- Swinging arm and open gear case for a floor robot's left drive wheel; a cover closes it at z 14.6.
- Datum: wheel axis; x forward, y down, z outboard.
- Wheel: 70 × 18 mm, middle at z -10; 21 N load, 0.5 N m peak.
- Shaft bearings: 10 × 19 × 5 at z -3 to 2; 8 × 16 × 5 at z -9.5 to -4.5.
- Gears: outside 38.7, 32 and 24.7 at x 0, 24 and 43.5; the last two run on 2 mm pins.
- Motor on the pivot, x 58.5: 27.7 × 37.8, face z 0, boss 10, M2.5 holes 8 above and below.
- Pivot bore in the robot: 31.8, z -22 to -19.8; the cover carries the outboard pivot.
- Spring: 28 N rearward, 21.5 above the pivot, z 7.5.
- Swing: 27° down; then press a switch lever 25 above and 7 behind the pivot, z -15.
- Hair, dust, damp. 300,000 a year.

Gear centres must hold under load, so the arm is moulded in glass-filled nylon. Bearing seats, pin holes and motor face come from one tool.

The motor sits in a sleeve that is itself the inboard pivot. Its free end is 31.4 in diameter and turns in the 31.8 bore, so the motor needs no bracket and hardly moves as the arm swings.

The case tapers from radius 22.3 at the wheel to 13 at the pivot. With walls 1.6 to 1.9 thick, the gears keep at least 0.5 mm of room. But the seats of the two cover screws beside the case cut into its wall: over the top 2 mm a plain wall would keep only 0.3 at the screw below the gears and 0.6 at the one behind the wheel axis, too thin to fill surely in this nylon. So the wall is thickened inward round both seats, from floor to rim, and keeps 1.1 there; the gears still keep 0.5. The floor is 2 thick. A boss below it holds both bearings, pressed in by 0.06, with a shoulder between them.

The spring hooks round the screw post above the pivot. That post is 5.6 thick and the cover holds its other end, so the 28 N does not bend it as a cantilever. A flag on the sleeve works the switch at full drop.

CAD program (build123d, mm):

```python
"""Left arm."""

from functools import cache
from math import acos, atan2, cos, degrees, dist, radians, sin
from build123d import *

DRAFT = 0.6
LEAD_IN, PRESS, PIN_PRESS = 0.4, 0.06, 0.02
BOSS_D = 6.2
PILOT_D = 2.3
SMALL_BOSS_D = 4.8
SMALL_PILOT_D = 1.7
SIDES = (1, -1)  # above and below the motor's shaft
WHEEL_STAGES = [(0.8, 47, 13), (0.6, 52, 13), (0.5, 48, 12)]  # module, wheel, pinion, from the output back to the motor
WHEEL_AXES = [sum(m * (z + p) / 2 for m, z, p in WHEEL_STAGES[:k]) for k in range(4)]
PIVOT_Y = WHEEL_AXES[-1]
CASE_T, CASE_WALL, ARM_DEPTH, ARM_R = 2, 1.8, 14.6, (22.3, 13)
EAR, FLAG_R, FLAG_ANGLE = (PIVOT_Y, 21.5), 26.5, 77
ARM_SCREWS = [EAR, (-17.5, 17.5), (36, -19)]
SLEEVE_D = 31.4
SLEEVE_L = 23
GEAR_PIN_D = 2
MOTOR_D = 27.7
MOTOR_BOSS = 10
MOTOR_SCREW = 8


def polar(r, angle, about=(0, 0)):
    return about[0] + r * cos(radians(angle)), about[1] + r * sin(radians(angle))


CUT = Mode.SUBTRACT


def discs(d, *places):
    with BuildSketch() as s:
        with Locations(*places or [(0, 0)]):
            Circle(d / 2)
    return s.sketch


def polygon(*corners):
    turn = sum(a[0] * b[1] - a[1] * b[0] for a, b in zip(corners, corners[1:] + corners[:1]))
    with BuildSketch() as s:
        Polygon(*corners[::1 if turn > 0 else -1], align=None)
    return s.sketch


def wrap(*circles):
    """The outline of a band round (centre, radius) circles, listed anticlockwise."""
    ways = [degrees(atan2(b[1] - a[1], b[0] - a[0]) - acos((ra - rb) / dist(a, b))) for (a, ra), (b, rb) in zip(circles, circles[1:] + circles[:1])]
    with BuildSketch() as s:
        with BuildLine():
            for k, (at, r) in enumerate(circles):
                to, r_to = circles[(k + 1) % len(circles)]
                CenterArc(at, r, ways[k - 1], (ways[k] - ways[k - 1]) % 360)
                Line(polar(r, ways[k], at), polar(r_to, ways[k], to))
        make_face()
    return s.sketch


def prism(sketch, start, end, draft=DRAFT, on=Plane.XY):
    """The sketch, drawn at depth start and extruded to end; it narrows by the draft on the way, and widens if that is negative."""
    solids = []
    for face in sketch.faces():
        solid = Solid.extrude(face.moved(Pos(0, 0, start)), (0, 0, end - start))
        if draft:
            walls = [f for f in solid.faces() if abs(f.normal_at().Z) < 0.5]
            solid = solid.draft(walls, Plane((0, 0, start), z_dir=(0, 0, end - start)), draft)
        solids.append(solid.moved(on.location))
    return Part(solids)


def lathe(*corners):
    """(r, z) corners revolved about z."""
    return Solid.revolve(polygon(*corners).face().rotate(Axis.X, 90), 360, Axis.Z)


def pad(sketch, start, end, draft=DRAFT, on=Plane.XY):
    add(prism(sketch, start, end, draft, on))


def pocket(sketch, start, end, draft=DRAFT, on=Plane.XY):
    add(prism(sketch, start, end, draft, on), mode=CUT)


def bores(d, places, mouth, floor, on=Plane.XY, lead=LEAD_IN):
    """Straight holes with a lead-in at the mouth."""
    way = 1 if floor > mouth else -1
    pin = lathe((0, mouth), (d / 2 + lead, mouth), (d / 2, mouth + way * lead), (d / 2, floor), (0, floor))
    add([pin.moved(on.location * Pos(*at)) for at in places], mode=CUT)


def bosses(places, root, top, deep=8.5, d=BOSS_D, pilot=PILOT_D, on=Plane.XY):
    """Screw bosses, widening from the top to the root, with their pilot holes."""
    pad(discs(d, *places), top, root, -DRAFT, on)
    bores(pilot, places, top, top - deep * (1 if top > root else -1), on, 0.3)


def arm_plan(inset=0):
    return wrap(((0, 0), ARM_R[0] - inset), ((PIVOT_Y, 0), ARM_R[1] - inset))


def arm_lugs():
    return wrap((EAR, 3.4), ((EAR[0], EAR[1] - 12), 5)) + discs(6.8, *ARM_SCREWS[1:])


@cache
def make_right_arm():
    pivot, pins = (PIVOT_Y, 0), [(x, 0) for x in WHEEL_AXES[1:3]]
    with BuildPart() as arm:
        pad(arm_plan() + arm_lugs() + discs(SLEEVE_D + 2.4, pivot), 0, CASE_T)
        pad(arm_plan() - arm_plan(CASE_WALL + 0.1), 0, ARM_DEPTH)
        add(prism(discs(7.2 + 2 * 1.1, *ARM_SCREWS[1:]), ARM_DEPTH, CASE_T - 1, -DRAFT) & prism(arm_plan(CASE_WALL / 2), 0, ARM_DEPTH))  # keeps 1.1 of wall behind the screws' seats
        bosses(ARM_SCREWS, CASE_T, ARM_DEPTH - 2, 6, SMALL_BOSS_D + 0.8, SMALL_PILOT_D)
        pocket(discs(7.2, *ARM_SCREWS), ARM_DEPTH, ARM_DEPTH - 2, 0)
        pad(discs(23), 0, -5)
        pad(discs(20), -5, -9.5)
        bores(19 - PRESS, [(0, 0)], CASE_T, -3)  # bearing 6800
        bores(16 - PRESS, [(0, 0)], -9.5, -4.5)  # bearing 688
        pocket(discs(14.4), -3, -4.5, 0)
        pad(discs(SLEEVE_D + 2.4, pivot) + wrap((polar(SLEEVE_D / 2, FLAG_ANGLE, pivot), 1.19), (polar(FLAG_R - 1, FLAG_ANGLE, pivot), 1.1)), 0, 3.5 - SLEEVE_L)  # motor sleeve and the switch's flag
        pad(discs(SLEEVE_D + 0.04, pivot), 3.5 - SLEEVE_L, -SLEEVE_L)
        pocket(discs(MOTOR_D + 0.2, pivot), 0, -SLEEVE_L, -DRAFT)
        pocket(discs(MOTOR_BOSS + 0.1, pivot) + discs(2.8, *[(PIVOT_Y, s * MOTOR_SCREW) for s in SIDES]), 0, CASE_T, 0)
        pad(discs(4.4, pins[0]), 0, -0.8, 0)
        bores(GEAR_PIN_D - PIN_PRESS, pins, CASE_T, 0.2, lead=0.2)
    return arm.part


part = make_right_arm()
about = Plane.XZ

with BuildPart() as other:
    add(part)
    mirror(about=about, mode=Mode.REPLACE)

result = other.part
```
